- Keeps a leg-retracting drive nut from pushing its lead screw sideways, and steadies the screw's far end.
- Datum: the bearing block's outer face, x = 0, on the screw's axis. The block is 26 mm high. Two M3 screws come through it at 9 mm above and below the axis and reach 4.7 mm past the face.
- Nut: a cross barrel 7.94 mm in diameter, its centre running from x = 7.8 to 43.8 mm.
- Screw tip: turns in a plain bush, 4.5 mm outside and 3 mm long, starting at x = 48.
- Side force from the nut, up or down: 200 N at x = 9, 130 N at x = 21, 25 N at x = 43.
- A forked lever straddles the guide with an 8 mm gap.
- Dusty, greased. 600 a year.

The nut needs a straight track on both sides, so the guide is a flat fork, closed at its tip, with a slot 8.05 mm wide. That gives the barrel 0.11 mm of play. The slot ends at x = 48, about 0.3 mm beyond the nut's last position.

Thickness is 7 mm, which leaves 0.5 mm each side in the lever's gap. The worst bending is 130 N at 21 mm, or 2.7 N m at the root. One arm of the fork, 9 mm high there, would take it alone at 29 MPa. The height tapers from 26 mm at the block to 15 mm at the tip, as the moment falls.

I mill it from 7075-T6, because a hard track matters more than strength here. The M3 threads run 7 mm into the root, with 2 mm of metal on their thin sides. A 4.5 mm bore through the nose holds 2.2 mm of the bush's length, in line with the slot.

The part in build123d (millimetres):

```python
"""Nut guide. Takes the lever's side thrust off the lead screw and carries the screw's tip; the heads of its screws keep the radial bearing in."""

from math import acos, atan2, cos, degrees, hypot, radians, sin, tan
from build123d import *

TAP_DRILL = {2.5: 2.05, 3: 2.5, 4: 3.3, 5: 4.2}
THREAD_DEPTH = 7  # blind M3 threads
RUN_OUT = 1.5  # drilled beyond a blind thread
BEARING_BLOCK_H = 26
TIP_BUSH_D = 4.5
GUIDE_T, GUIDE_ROOT, GUIDE_TIP_X, GUIDE_TIP, GUIDE_SCREWS = 7, 8, 42.7, 7.5, 18
GUIDE_SLOT, GUIDE_SLOT_END = 8.05, 44
DOWN = (Align.CENTER, Align.CENTER, Align.MAX)


def polar(radius, angle, centre=(0, 0)):
    return centre[0] + radius * cos(radians(angle)), centre[1] + radius * sin(radians(angle))


def touch(point, radius, side, centre=(0, 0)):
    """Where a line from the point touches a circle."""
    dx, dy = point[0] - centre[0], point[1] - centre[1]
    return polar(radius, degrees(atan2(dy, dx) + side * acos(radius / hypot(dx, dy))), centre)


def facing(point, normal):
    """A place on a face, with z along the face's outward normal."""
    return Location(Plane(point, z_dir=normal))


def outline(points):
    """A polygon in the sketch, whichever way round its corners are listed."""
    area = sum(a[0] * b[1] - b[0] * a[1] for a, b in zip(points, [*points[1:], points[0]]))
    return Polygon(*(points if area > 0 else points[::-1]), align=None)


def bore(diameter, depth):
    Cylinder(diameter / 2, depth, align=DOWN, mode=Mode.SUBTRACT)


def drilled_bore(diameter, depth):
    bore(diameter, depth)
    with Locations((0, 0, -depth)):
        Cone(0, diameter / 2, diameter / 2 / tan(radians(59)), align=DOWN, mode=Mode.SUBTRACT)


def blind_thread(size=3, depth=THREAD_DEPTH):
    bore(size, depth)
    drilled_bore(TAP_DRILL[size], depth + RUN_OUT)


GUIDE_HOLES = [((0, 0, s * GUIDE_SCREWS / 2), (-1, 0, 0)) for s in (-1, 1)]
GUIDE_NOSE = ((GUIDE_TIP_X + GUIDE_TIP, 0, 0), (1, 0, 0))

tip, knee = (GUIDE_TIP_X, 0), (GUIDE_ROOT, BEARING_BLOCK_H / 2)
half = [(0, knee[1]), knee, touch(knee, GUIDE_TIP, -1, tip)]
with BuildPart() as guide:
    with BuildSketch(Plane.XZ):
        outline(half + [(x, -z) for x, z in half[::-1]])
        with Locations(tip):
            Circle(GUIDE_TIP)
        SlotCenterToCenter(2 * GUIDE_SLOT_END, GUIDE_SLOT, mode=Mode.SUBTRACT)
    extrude(amount=GUIDE_T / 2, both=True)
    with Locations(*[facing(*hole) for hole in GUIDE_HOLES]):
        blind_thread()
    with Locations(facing(*GUIDE_NOSE)):
        bore(TIP_BUSH_D, GUIDE_TIP)

result = guide.part
```
